- Holds the clear dome on the nose of an ROV and comes off for service.
- Datum: the dome's seat on the hull's front collar.
- Dome: acrylic, with a flange 95 mm across and 4 mm thick on the seat. Just ahead of the flange it is 89 mm across.
- Collar: male thread M98 x 1.5 from 2 to 8.5 mm behind the seat; a rim 104 mm across begins 11 mm behind it.
- An O-ring under the flange must stay squeezed. Inside pressure can reach 0.2 bar, which lifts the dome with about 130 N. In the sea, pressure holds the dome down.
- The camera looks out from 12 mm ahead of the seat, and nothing may stand further forward than that. Lamp beams pass outside a diameter of 112 mm.
- Salt water; wet hands on deck. 50 needed each year.

This is a threaded cap with a hole in it, a plain lathe job in 6061, the thread and lip cut from the back in one holding. It is then anodised against the salt water, and its thread goes on with a waterproof anti-seize paste, so that it comes off again for service.

The lip has a 90 mm bore, which clears the dome and covers the flange by 2 mm after its chamfer. The lifting force spreads over about 580 mm², only 0.2 MPa on the acrylic. The lip meets the flange while the ring's rear is still 0.3 mm from the collar's rim, so tightening clamps the dome and does not stop on metal first. That holds only if the three lengths behind the gap are kept: 14.7 mm from the ring's rear to its lip and 11 mm from the collar's rim to the seat, each within 0.05 mm either way, and the flange's 4 mm within 0.1 mm. At least 0.1 mm of gap then remains.

The outside is 104 mm, flush with the rim, which leaves 3 mm of wall at the thread. The front ends 8 mm ahead of the seat, behind the camera's viewpoint, with a 3 mm chamfer.

Wet hands need a tool, so there are two holes for a pin spanner, 4 mm across and 2.5 mm deep. They lie over the flange's recess, where the wall is 4.2 mm; over the thread only 0.5 mm would remain.

The model, in CadQuery:

```python
"""Dome ring. z = 0 is its rear, 10.7 mm behind the dome's seat, and z points forward.

RING_L, COLLAR_RIM and COLLAR_SEAT count from a plane 14 mm behind the seat.
"""

import math
import cadquery as cq

RING_D, RING_L, RING_THREAD = 104, 22, 98
HOOK_HOLE, HOOK_AT, HOOK_ANGLES = (4, 2.5), 13.5, (240, 300)  # in the dome ring, for a pin spanner
COLLAR_RIM = 3
COLLAR_SEAT = 14
DOME_D = 88
DOME_WALL = 4
DOME_FLANGE = 95


def sin(degrees):
    return math.sin(math.radians(degrees))


def cos(degrees):
    return math.cos(math.radians(degrees))


def polar(r, angle):
    return r * cos(angle), r * sin(angle)


def radial(angle, r, z):
    """A plane at radius r and height z whose own z points outward."""
    return cq.Plane(origin=(*polar(r, angle), z), xDir=(0, 0, 1), normal=(*polar(1, angle), 0))


RING_AT = COLLAR_RIM + 0.3

relief, lip, front = RING_THREAD / 2 + 0.2, COLLAR_SEAT + DOME_WALL - RING_AT, RING_L - RING_AT
ring = (
    cq.Workplane("XZ")
    .polyline([
        (RING_THREAD / 2, 0),
        (RING_D / 2 - 0.4, 0), (RING_D / 2, 0.4),
        (RING_D / 2, front - 3), (RING_D / 2 - 3, front),
        (DOME_D / 2 + 1.5, front), (DOME_D / 2 + 1, front - 0.5),
        (DOME_D / 2 + 1, lip + 0.5), (DOME_D / 2 + 1.5, lip),
        (DOME_FLANGE / 2 + 0.3, lip), (DOME_FLANGE / 2 + 0.3, 11.5),
        (relief, 11.5), (relief, 8.5), (RING_THREAD / 2, 8.5),
    ])
    .close()
    .revolve(360, (0, 0), (0, 1))
)
for angle in HOOK_ANGLES:
    hook = cq.Workplane(radial(angle, RING_D / 2, HOOK_AT)).circle(HOOK_HOLE[0] / 2).extrude(-HOOK_HOLE[1])
    ring = ring.cut(hook)

result = ring
```
